The tilting cradle of a welding positioner is a box girder of steel plate. Beside the table's seat the box has to end, and this piece closes it.

Measured from the table's axis, the closing face is 243 mm out, and the box runs on to an end plate at 664 mm. Inside, the two 20 mm side plates stand 300 mm apart, and the 6 mm floor and top skin are 68 mm apart. The girder carries 4.9 kN m of torsion at the tilt drive's rating and up to 12.25 kN m at its peak, which leaves the closed box at this point. The seams round the box are all closed in the end, and the cradle is painted. There are two such places in each cradle, so 240 a year.

Where a closed box ends, something must keep its section from racking. A flat diaphragm does this with the least work, so I use 10 mm S235, laser-cut to 300 × 68 mm and welded to all four walls.

The box's mid-lines enclose 320 × 74 mm. The peak torsion gives a shear flow of 12,250,000 / (2 × 23,680) = 259 N per mm of edge, or about 26 MPa in the plate. That leaves ample reserve for the welds' heat and uneven load.

A 12 mm hole in the middle vents the chamber. Without it, the chamber would be sealed once screws fill the holes in the end plate.

CAD program (build123d, mm):

```python
"""Cradle rib, drawn lying flat: x runs across the cradle from its middle, y is the height above the shop floor with the table level,
and z runs outward from the closing face, which stands 243 from the table's axis."""

from build123d import *

DOWN = (Align.CENTER, Align.CENTER, Align.MAX)
HERE = Location()


def both(v, about=0):
    return about - v, about + v


def top(spots, z, frame=HERE):
    """Places on a face that looks up the frame's z."""
    return [frame * Pos(x, y, z) for x, y in spots]


def drill(places, d, depth):
    with Locations(*places):
        Cylinder(d / 2, depth, align=DOWN, mode=Mode.SUBTRACT)


def panel(x, y, r=0):
    with BuildSketch() as sketch:
        with Locations((sum(x) / 2, sum(y) / 2)):
            RectangleRounded(x[1] - x[0], y[1] - y[0], r) if r else Rectangle(x[1] - x[0], y[1] - y[0])
    return sketch.sketch


PLATE = 10
CRADLE_W = 340
CRADLE_SIDE = 20
CRADLE_Z = (720, 800)
CRADLE_IN = CRADLE_W - 2 * CRADLE_SIDE
SKIN_T = 6

with BuildPart() as rib:
    extrude(panel(both(CRADLE_IN / 2), (CRADLE_Z[0] + SKIN_T, CRADLE_Z[1] - SKIN_T)), PLATE)
    drill(top([(0, sum(CRADLE_Z) / 2)], PLATE), 12, PLATE)  # vent

result = rib.part
```
